A bottle rack turns about a thin fixed-height spindle. This part centres the rack on it and lets staff lift the rack off with one hex key.

Datum: top face of the spindle's upper bearing, heights upward.

1. Spindle: 5.98 mm across, plain, ending at 42 mm. It turns with the rack.
2. The bearing's inner ring is 8.9 mm across. A fixed collar with a 13 mm bore surrounds it up to 2 mm.
3. The rack's acetal gear has a 12 mm bore from 9 to 19 mm. It must stay on this part for good.
4. The rack's floor lies from 19 to 25 mm, with a 12.4 mm hole. The key can only reach in above it.
5. Sideways force: 32 N at 13.8 mm. The gear is screwed to the floor, so this part carries no drive torque.
6. Quantity: one a year.

The set screw will be loosened and tightened often, in a wall only 3 mm thick, so the hub is turned from free-cutting steel, where an M3 thread lasts. It is blackened against drips.

It is 39 mm long with a reamed 6.03 mm bore, a close sliding fit on the spindle. The long bore leaves it little room to rock. The spindle's end stands 3 mm proud.

An 8.5 mm nose stands on the bearing's inner ring alone and clears the fixed collar by over 2 mm. Above it, a 15 mm flange ends at 9 mm and seats the gear. The body is 12.09 mm across and knurled, so it presses into the acetal with 0.09 mm of grip, yet passes the floor's 12.4 mm hole. The set screw sits at 32 mm, 7 mm above the floor, where a key reaches it.

The model, in build123d:

```python
"""Rack hub."""

from build123d import *

DECK_TOP = 160
RACK_GAP = 19
FLOOR_UNDER = DECK_TOP + RACK_GAP
GEAR_T = 10
GEAR_UNDER = FLOOR_UNDER - GEAR_T
HUB_D = 12
HUB_TOP = 199
HUB_SCREW_Z = 192
HUB_FLANGE_D = 15
HUB_FLANGE_T = 2
HUB_NOSE_D = 8.5
SPINDLE_D = 6
UP = (0, 0, 1)
FORWARD = (1, 0, 0)
STANDING = (Align.CENTER, Align.CENTER, Align.MIN)


def boss(start, way, d, length, mode=Mode.ADD):
    with Locations(Plane(start, z_dir=way)):
        Cylinder(d / 2, length, align=STANDING, mode=mode)


def bore(start, way, d, length):
    boss(start, way, d, length, Mode.SUBTRACT)


def turned(profile, mode=Mode.ADD, place=Location()):
    """A profile of (radius, z), revolved."""
    with BuildSketch(Plane.XZ) as outline:
        Polygon(*profile, align=None)
    revolve(place * outline.sketch, Axis.Z.located(place), mode=mode)


HUB_L, HUB_SHOULDER = HUB_TOP - DECK_TOP, GEAR_UNDER - DECK_TOP
HUB_PROFILE = [(HUB_NOSE_D / 2, 0), (HUB_NOSE_D / 2, HUB_SHOULDER - HUB_FLANGE_T), (HUB_FLANGE_D / 2, HUB_SHOULDER - HUB_FLANGE_T), (HUB_FLANGE_D / 2, HUB_SHOULDER),
               (HUB_D / 2 + 0.045, HUB_SHOULDER), (HUB_D / 2 + 0.045, HUB_L - 1), (HUB_D / 2 - 1, HUB_L)]  # 0.09 tight in the gear, and knurled there

with BuildPart() as part:
    turned([(0, 0), *HUB_PROFILE, (0, HUB_L)])
    bore((0, 0, 0), UP, SPINDLE_D + 0.03, HUB_L)
    bore((0, 0, HUB_SCREW_Z - DECK_TOP), FORWARD, 3, HUB_D)

result = part.part
```
